Two tubular rods keep the robot's tool upright, and each has a pivot eye at both ends. Design the eye. Its pin stands out from the face of a link; measure outward from that face.

Two taper bearings 35 x 72 x 18.25 lie on the pin from 14 to 50.5 mm. A 45 x 62 x 8 lip seal sits between them and the link. A cap closes the outer side at 56 mm, with four M6 screws on an 88 mm circle. The rod's tube is 50 x 4 mm, of weldable mild steel. Its axis lies 30 mm from the link's face and crosses the pin's, and it ends 95 mm from the pivot.

The rod pushes and pulls with up to 10 kN. Both pivots of a rod must be parallel within a few minutes of arc. Damp hall. Four eyes a robot, 1,200 a year.

The eye is welded to a mild steel tube, so it must be weldable: I sand-cast it in steel. Welding pulls it out of line, so the bearing seats are finished afterwards, both ends of a rod in one clamping. The face under the cap carries 3 mm of stock for that.

The boss is 52 mm wide, from 4 to 56 mm, which clears the link. Its diameter follows from the cap. M6 threads on an 88 mm circle need about 5 mm of metal on either side, between the 72 mm bore and the outside, and that makes 104 mm. The load hardly matters: 10 kN on two walls of 16 x 52 mm is 6 MPa.

The bearings go in from the cap's side, and a smaller 62 mm bore behind them holds the seal. The neck grows to the tube's 50 mm, and ends in a 41.6 mm spigot, 12 mm long, which centres the tube and backs the weld.

The part in build123d (millimetres):

```python
"""Rod eye. The origin is where the pin's and the rod's axes cross, 30 mm out from the link's face; z runs outward along the pin, x along the rod."""

import math
from functools import cache
from types import SimpleNamespace as Sizes
from build123d import *

DRAFT = 1.2
STOCK = 3  # on cast faces that are machined
LEAD_IN = 1
TIGHT = 0.02
PITCH = {3: 0.5, 4: 0.7, 5: 0.8, 6: 1, 8: 1.25, 10: 1.5, 12: 1.75, 16: 2, 20: 2.5, 24: 3}
TAPER = {35: Sizes(name="30207", od=72, t=18.25, b=17, c=15, rollers=17, grams=(106, 214)),
         50: Sizes(name="30210", od=90, t=21.75, b=20, c=17, rollers=20, grams=(178, 362)),
         60: Sizes(name="33112", od=100, t=30, b=30, c=23, rollers=22, grams=(320, 600))}
SMALL = Sizes(d=35, seal=(45, 62, 8), eye_w=52, eye_d=104, host_w=50, host_d=92, shim=(56, 72))
SPREAD = Sizes(d=50, seal=(60, 80, 8), eye_w=77, eye_d=122, shim=(50, 62), neck=29)
CUP_GAP = 16
EYE_GAP, CUP_SEAT = 4, 14
EYE_NECK, EYE_REACH, EYE_SPIGOT, EYE_TAP = 50, 95, 12, (20, 32)
LEVEL_TUBE = (50, 4)
TUBE_SPIGOT = LEVEL_TUBE[0] - 2 * LEVEL_TUBE[1] - 0.4


def polar(length, angle):
    return Vector(length * math.cos(math.radians(angle)), length * math.sin(math.radians(angle)))


def ring(count, _thread, circle, start=None):
    """The places of a ring of screws; they straddle x unless a start is given."""
    start = 180 / count if start is None else start
    return [tuple(polar(circle / 2, start + 360 * k / count))[:2] for k in range(count)]


def cap_ring(pivot):
    return ring(4, 6, TAPER[pivot.d].od + 16)


def turned(profile, edge=0):
    """A profile of (diameter, z) revolved about z, its corners rounded by edge."""
    with BuildPart() as part:
        with BuildSketch(Plane.XZ) as sketch:
            with BuildLine():
                Polyline(*[(d / 2, z) for d, z in profile], close=True)
            make_face()
            if edge:
                fillet([v for v in sketch.vertices() if v.X > 0.1], edge)
        revolve(axis=Axis.Z)
    return part.part


def rod(d, z0, z1):
    return Solid.make_cylinder(d / 2, z1 - z0, Plane.XY.offset(z0))


def boss(d, z0, z1, parting, edge=3):
    """A round cast boss with its draft."""
    lean = 2 * math.tan(math.radians(DRAFT))
    solid = turned([(0, z0), *[(d - lean * abs(z - parting), z) for z in sorted({z0, parting, z1})], (0, z1)]).solid()
    rims = [e for e in solid.edges().filter_by(GeomType.CIRCLE) if abs(e.arc_center.Z - parting) > 0.1]
    return solid.fillet(edge, rims) if edge else solid


def cut(*solids):
    add(list(solids), mode=Mode.SUBTRACT)


def tap_drill(m, depth, pitch=None):
    """The drill for a blind thread: diameter, and depth at full diameter."""
    pitch = pitch or PITCH[m]
    return m - pitch, depth + 3 * pitch


@cache
def thread_hole(m, depth, drilled, pitch):
    core, deep = tap_drill(m, depth, pitch)
    deep = drilled or deep
    return turned([(0, 0), (m, 0), (m, -depth), (core, -depth), (core, -deep), (0, -deep - 0.3 * core)])


def tapped(m, depth, spots=((0, 0),), drilled=None, pitch=None):
    cut(*[Pos(*spot) * thread_hole(m, depth, drilled, pitch) for spot in spots])


def faced(d, spots=((0, 0),), high=STOCK + 1):
    cut(*[Pos(*spot) * rod(d, 0, high) for spot in spots])


def bored(d, depth, lead=LEAD_IN):
    cut(turned([(0, 0), (d + 2 * lead, 0), (d, -lead), (d, -depth), (0, -depth)]))


def cup_span(pivot):
    """Where a pivot's first cup begins and its second ends."""
    bearing = TAPER[pivot.d]
    if pivot is SPREAD:
        first = CUP_SEAT + 2 * bearing.t - bearing.b - bearing.c
        return first, first + 2 * bearing.c + CUP_GAP
    return CUP_SEAT, CUP_SEAT + 2 * bearing.t


def cup_depth(pivot):
    return EYE_GAP + pivot.eye_w - cup_span(pivot)[0]


def eye_seat(pivot, boss_d=None, tight=TIGHT):
    """Seats for two taper roller bearings and a lip seal, and the threads of their cap."""
    faced((boss_d or pivot.eye_d) + 2)
    bored(TAPER[pivot.d].od - tight, cup_depth(pivot))
    with Locations((0, 0, -cup_depth(pivot))):
        bored(pivot.seal[1], pivot.eye_w - cup_depth(pivot) + 1, 0.5)
    tapped(6, 14, cap_ring(pivot))


@cache
def rod_eye_casting(reach):
    end = reach + STOCK  # for a spigot, the pattern's neck runs 12 mm further, to 110 mm from the pivot
    with BuildPart() as part:
        add(boss(SMALL.eye_d, -SMALL.eye_w / 2, SMALL.eye_w / 2 + STOCK, 0, 2))
        add(Rot(0, 90, 0) * turned([(0, 30), (40, 30), (44, 56), (EYE_NECK, 72), (EYE_NECK, end), (0, end + 1)]))
    return part.part


def weld_spigot(d):
    return turned([(0, 0), (d, 0), (d, EYE_SPIGOT - LEAD_IN), (d - 2 * LEAD_IN, EYE_SPIGOT), (0, EYE_SPIGOT)])


def rod_eye(spigot):
    """An eye whose neck ends in a spigot for a tube, or else in a thread."""
    with BuildPart() as part:
        add(rod_eye_casting(EYE_REACH))
        with Locations((0, 0, SMALL.eye_w / 2)):
            eye_seat(SMALL)
        with Locations(Pos(EYE_REACH, 0) * Rot(0, 90, 0)):
            faced(EYE_NECK + 4, high=20)
            if spigot:
                add(weld_spigot(spigot))
            else:
                tapped(*EYE_TAP)
    return part.part


@cache
def make_rod_eye():
    return rod_eye(TUBE_SPIGOT)


result = make_rod_eye()
```
